This piece holds the fixed side of a small robot arm's shoulder. The shoulder servo swings with the arm and pushes against a horn screwed to this upright.

Datum: the shoulder axis, with x pointing down to the foot.

- Horn: hub 7.2 mm across on the axis, reaching 3 mm below its single arm. The arm points along +x, with 1.7 mm tapping screws at x = 8.5 and 13.5.
- The foot stands on a 3 mm disc whose top is at x = 39.5. The disc has two slots, 4.9 × 3.3 mm, at y = ±8.5, and an M3 clearance hole between them.
- An M3 screw comes up through that hole and reaches 5.5 mm past the disc's top. It must be removable, and no glue is allowed.
- Load: 0.18 N m about the shoulder axis, either way.
- 3,000 a year, used indoors.

The horn's hub is 3 mm deep and the disc's slots are 3.3 mm wide, so 3 mm sheet suits both. I use laser-cut acrylic.

Two tabs, 4.6 mm wide and 3 long, drop into the disc flush with the upright's sides and locate it. The screw needs a thread, and acrylic this thin won't take one in its edge. I cut a T-shaped slot instead: a 3.2 mm way, 8.2 mm deep, crossed by a 5.7 × 2.6 mm pocket that holds an M3 nut by its flats, 2 mm in from the foot.

The upright is 21.6 mm wide, but its tabs stand over the disc's slots, so the foot bears only between them. At 0.18 N m it rocks on the inner edge of one slot, 8.5 − 4.9/2 = 6.05 mm from the screw, which then pulls with 180/6.05 = 30 N. That is little for an M3.

The top is rounded about the axis. A 7.4 mm hole centres the hub and two 2.2 mm holes take the screws. A third hole of that size, at 18.5 mm, is spare.

The part in CadQuery (millimetres):

```python
"""Driven upright."""

import cadquery as cq

SHEET = 3  # extruded, within 0.15
LEAD_IN = 0.3  # on the ends of the tabs
M3_HOLE = 3.2
T_SLOT_DEPTH = 7
NUT_POCKET = (5.7, 2.6)  # holds an ISO 4032 M3 nut by its flats
NUT_SEAT = 2  # from a plate's edge to the face that its nut bears on
HORN_HUB_D = 7.2
HORN_HOLES = (6, 8.5, 11, 13.5, 16)  # as moulded in the horn that comes with the servo
HUB_HOLE = HORN_HUB_D + 0.2
TAPPING_HOLE = 2.2
SPARE_HORN_HOLE = 3
INNER_SCREW, OUTER_SCREW = HORN_HOLES[1::2]
UPRIGHT_W, SHOULDER_H = 21.6, 39.5
UPRIGHT_TAB = 4.6
UPRIGHT_T_SLOT = 8.2
UPRIGHT_SPARE_HOLE_AT = 18.5
UPRIGHT_TAB_AT = (UPRIGHT_W - UPRIGHT_TAB) / 2
FROM_EDGE = (False, True)


def tabs(width, pitch):
    """Two tabs, one sheet long, that stand on a plate's edge and point along +x."""
    return (
        cq.Workplane("XY")
        .pushPoints([(0, -pitch / 2), (0, pitch / 2)])
        .rect(SHEET, width, centered=FROM_EDGE)
        .extrude(SHEET)
        .edges("|Z and >X")
        .chamfer(LEAD_IN)
    )


def t_slot(depth=T_SLOT_DEPTH):
    """Way for an M3 screw, from a plate's edge along +x, crossed by the pocket for its nut."""
    return (
        cq.Workplane("XY")
        .rect(depth, M3_HOLE, centered=FROM_EDGE)
        .extrude(SHEET)
        .moveTo(NUT_SEAT, 0)
        .rect(NUT_POCKET[1], NUT_POCKET[0], centered=FROM_EDGE)
        .extrude(SHEET)
    )


def horn_seat(arms):
    """Holes for a horn's hub, at the origin, and for its two screws: both in a single arm, one in each of two."""
    return (
        cq.Workplane("XY")
        .circle(HUB_HOLE / 2)
        .polarArray(OUTER_SCREW, 0, 360, arms)
        .circle(TAPPING_HOLE / 2)
        .polarArray(INNER_SCREW, 0, 360, arms)
        .circle((TAPPING_HOLE if arms == 1 else SPARE_HORN_HOLE) / 2)
        .extrude(SHEET)
    )


def upright_blank():
    """Upright with the shoulder axis at the origin and its foot toward +x."""
    slot = t_slot(UPRIGHT_T_SLOT).rotate((0, 0, 0), (0, 0, 1), 180)
    return (
        cq.Workplane("XY")
        .circle(UPRIGHT_W / 2)
        .extrude(SHEET)
        .moveTo(0, 0)
        .rect(SHOULDER_H, UPRIGHT_W, centered=FROM_EDGE)
        .extrude(SHEET)
        .union(tabs(UPRIGHT_TAB, 2 * UPRIGHT_TAB_AT).translate((SHOULDER_H, 0, 0)))
        .cut(slot.translate((SHOULDER_H, 0, 0)))
    )


upright = (
    upright_blank()
    .cut(horn_seat(1))
    .moveTo(UPRIGHT_SPARE_HOLE_AT, 0)
    .circle(TAPPING_HOLE / 2)
    .cutBlind(SHEET)
)

result = upright
```
